Core of a half roller on which a pool robot drives. A finned rubber mat wraps round it, and a toothed end wheel turns it.

Datum: the tube's inner end, at the robot's middle; distances outward, mm.
- Inner end: turns on a fixed stub, 14.6 long, that tapers outward from 12 mm to 11.66, lubricated by water.
- Outer end, at 155: the wheel's plug enters 18 deep, 45 in diameter, with three keys 4 wide and 8 long at 120°, which reach 49.4 in diameter.
- Mat: 2.2 thick, made for a cone 50 in diameter at the outer end and 47 at the inner. Its seam has a row of 4 mm buttonholes at 11, 29, 47, 65, 83, 129 and 143.
- A sponge ring covers 94 to 121.
- Torque up to 6 N·m; 53 rpm.
- It must flood and drain, and add almost no weight under water.
- 80,000 a year.

PP is slightly lighter than water, so a flooded PP tube adds no weight there, and it runs well on a wet plastic stub.

The mat's cone gives the outside, and it is also the draft for a long core drawn from the open outer end. The wall is 2.5 mm. At the inner end a 62 mm flange stops the mat. Inside it a hub 16 mm long runs on the stub with about 0.58 mm of play, loose enough for gritty water. Six windows round the hub let water in and out.

Three notches in the outer rim take the wheel's keys. At 6 N·m each key pushes with about 85 N on 8 × 2.2 mm, or 4.8 MPa.

Seven studs stand in one row at the buttonholes, none of them under the sponge ring. Each is 4 mm thick with a 6.5 mm head, so the mat can be buttoned on and off. The mould parts through that row, which frees the heads without extra slides.

The part in CadQuery (millimetres):

```python
"""Roller tube. Its axis is z and its inner end lies at z = 6, so each z is 6 more than the brief's distance.
Floods and drains through its own windows at the inner end and those of the end wheel at the outer."""

import math
import cadquery as cq

DRAFT = 0.6
SKIN = 2.5
WHEEL_FLANGE_X = 161
STUB = 12
TUBE_X, TUBE_D, TUBE_FLANGE_R = 6, 50, 31
STUDS, STUD_D, STUD_HEAD = (17, 35, 53, 71, 89, 135, 149), 4, 6.5  # button the sleeve to its tube
SLOPE = math.tan(math.radians(DRAFT))


def tube_radius(x):
    return TUBE_D / 2 - (WHEEL_FLANGE_X - x) * SLOPE


def stud(x):
    """A headed stud on the -x side of the tube."""
    return (
        cq.Workplane("XZ", origin=(-tube_radius(x), 0, x))
        .polyline([(1, 0), (1, STUD_D / 2), (-1.8, STUD_D / 2), (-1.8, STUD_HEAD / 2),
                   (-2.3, STUD_HEAD / 2), (-3.6, 1.2), (-3.6, 0)])
        .close()
        .revolve(360, (0, 0, 0), (1, 0, 0))
    )


top, foot, wall = tube_radius(WHEEL_FLANGE_X), tube_radius(TUBE_X + SKIN), TUBE_X + SKIN

tube = (
    cq.Workplane("XZ")
    .polyline([
        (STUB / 2 + 0.8, TUBE_X), (TUBE_FLANGE_R, TUBE_X), (TUBE_FLANGE_R, wall - 0.5), (foot, wall),
        (top, WHEEL_FLANGE_X), (top - SKIN + 0.5, WHEEL_FLANGE_X),
        (tube_radius(WHEEL_FLANGE_X - 0.5) - SKIN, WHEEL_FLANGE_X - 0.5), (foot - SKIN, wall),
        (STUB / 2 + 2.5, wall), (STUB / 2 + 2.3, TUBE_X + 16), (STUB / 2 + 0.1, TUBE_X + 16),
        (STUB / 2 + 0.28, TUBE_X + 0.5),
    ])
    .close()
    .revolve(360, (0, 0, 0), (0, 1, 0))
)

for x in STUDS:
    tube = tube.union(stud(x))

# notches in the outer end, narrowing inward by the draft
notch = (
    cq.Workplane(cq.Plane((0, 0, WHEEL_FLANGE_X), (1, 0, 0), (0, 0, -1)))
    .center(TUBE_D / 2 - 1.5, 0)
    .rect(7, 4.2)
    .extrude(8.5, taper=DRAFT)
)
for angle in (0, 120, 240):
    tube = tube.cut(notch.rotate((0, 0, 0), (0, 0, 1), angle))

# six windows in the inner end: a ring parted by spokes
windows = cq.Workplane("XY", origin=(0, 0, TUBE_X)).circle(foot - SKIN - 0.3).circle(12).extrude(SKIN)
spoke = cq.Workplane("XY", origin=(0, 0, TUBE_X)).box(2 * TUBE_D, 5, 4 * SKIN)
for angle in (30, 90, 150):
    windows = windows.cut(spoke.rotate((0, 0, 0), (0, 0, 1), angle))

result = tube.cut(windows)
```
